All positions are from the drive shaft's axis, at the middle of its pulley.
- Carries the drive shaft of a belt axis in two bearings, 26 outside and 8 wide: one from 14 to 22 away, the other from 22 to 30 away on the motor plate's side.
- Pulley: 28 long, flanges 25 in diameter. Its belt is 20 wide, 24.6 over its back, and leaves forward with both runs.
- End plate: 32 ahead. It has M5 clearance holes 20.5 either side, 13 below and 7 above, and 4 mm dowel holes 23 above and below.
- Motor plate: 30 to the side. It has M4 clearance holes on a 44 mm square and dowel holes 22 above and below.
- Table 31 below; motor at least 40 behind.
- Pulls: main belt up to about 370 N forward, motor's belt about 160 N back.
- The belt is threaded in open-ended, with the shaft in place.
- 500 a year.

Both bearings should be in line, so they share one 26 mm bore, cut from the motor plate's side. It stops 52.1 mm in, at a lip with a 22 mm hole. Bearings, pulley and shaft all go in from that side; the lip holds one end and the motor plate closes the other, with 0.1 mm of float.

The belt's pocket, 28 wide and 26.5 high, runs from the front face only as far as the shaft. Behind the shaft the bore stays whole, 0.7 mm outside the belt's back. The belt can't leave the pulley's teeth there, so turning the shaft draws its loose end round and out again.

The block is 62 × 60 × 60, which clears the table by 1 mm and the motor by at least 10. It is milled from 6061 and anodised, since 500 a year won't pay for a casting tool. Dowels set its place on both plates, and the M5 and M4 threads only clamp.

CAD program (OpenSCAD, mm):

```openscad
/* Pulley block. The origin lies on the drive shaft. Shaft, pulley and both bearings go in from the motor plate's side.

The belt's pocket ends at the shaft. Behind it the bore keeps the belt in the pulley's teeth, so that turning the shaft draws the belt's end round and out again. */

$fn = 96;
eps = 0.01;

PITCH = [[2.5, 0.45], [3, 0.5], [4, 0.7], [5, 0.8], [6, 1]];
TAP_DRILL = [[2.5, 2.05], [3, 2.5], [4, 3.3], [5, 4.2], [6, 5]];
DOWEL_D = 4;
DOWEL_SEAT = 5.5;
REAM_RUN = 1.5;  // drilled depth under a reamed hole
LEAD_IN = 0.5;
END_THREAD = 12;
DRIVE_X = -44;
MAIN_PULLEY_L = 28;
// bearing 6000-2RS
BEARING_D = 26;
BEARING_W = 8;
BEARING_LIP_D = 22;
BEARING_FLOAT = 0.1;
PLATE_T = 12;
// belt window
WINDOW_W = 28;
WINDOW_H = 26.5;
WINDOW_R = 5.5;
BLOCK_S = 60;
BLOCK_SCREWS = [for (y = [-20.5, 20.5], z = [-13, 7]) [y, z]];  // from the shaft's height
BLOCK_DOWELS = [[0, -23], [0, 23]];
SIDE_SCREWS = [for (x = [-22, 22], z = [-22, 22]) [x, z]];
SIDE_DOWELS = [[0, -22], [0, 22]];
SIDE_THREAD = 10;
FORE = [0, 90, 0];
NEAR = [90, 0, 0];

BLOCK_FACE_X = -PLATE_T - DRIVE_X;
BEARING_Y = MAIN_PULLEY_L / 2 + BEARING_W;  // outer face of a bearing that lies against the pulley
BORE_END_Y = BEARING_Y + BEARING_FLOAT;

function drilled_depth(m, thread) = thread + 3 * lookup(m, PITCH);

// Places on a face that looks the given way.
module facing(way, points) {
    for (p = points)
        translate(p) rotate(way) children();
}

module hole(d, depth) {
    translate([0, 0, -depth]) cylinder(d = d, h = depth + eps);
}

module tapped(m, thread) {
    hole(m, thread);
    hole(lookup(m, TAP_DRILL), drilled_depth(m, thread));
}

module dowel_hole() {
    hole(DOWEL_D, DOWEL_SEAT + REAM_RUN);
}

module seat_lead_in(d) {
    translate([0, 0, -LEAD_IN])
        cylinder(r1 = d / 2, r2 = d / 2 + LEAD_IN + eps, h = LEAD_IN + eps);
}

module belt_window() {
    rotate([90, 0, 90])
        linear_extrude(BLOCK_FACE_X + eps)
            offset(r = WINDOW_R)
                square([WINDOW_W - 2 * WINDOW_R, WINDOW_H - 2 * WINDOW_R], center = true);
}

module block() {
    difference() {
        translate([-BLOCK_S / 2, -BLOCK_S / 2, -BLOCK_S / 2])
            cube([BLOCK_FACE_X + BLOCK_S / 2, BLOCK_S, BLOCK_S]);
        facing(NEAR, [[0, -BLOCK_S / 2, 0]]) {
            hole(BEARING_LIP_D, BLOCK_S + eps);
            hole(BEARING_D, BLOCK_S / 2 + BORE_END_Y);
            seat_lead_in(BEARING_D);
        }
        belt_window();
        facing(FORE, [for (p = BLOCK_SCREWS) [BLOCK_FACE_X, p[0], p[1]]])
            tapped(5, END_THREAD);
        facing(FORE, [for (p = BLOCK_DOWELS) [BLOCK_FACE_X, p[0], p[1]]])
            dowel_hole();
        facing(NEAR, [for (p = SIDE_SCREWS) [p[0], -BLOCK_S / 2, p[1]]])
            tapped(4, SIDE_THREAD);
        facing(NEAR, [for (p = SIDE_DOWELS) [p[0], -BLOCK_S / 2, p[1]]])
            dowel_hole();
    }
}

block();
```
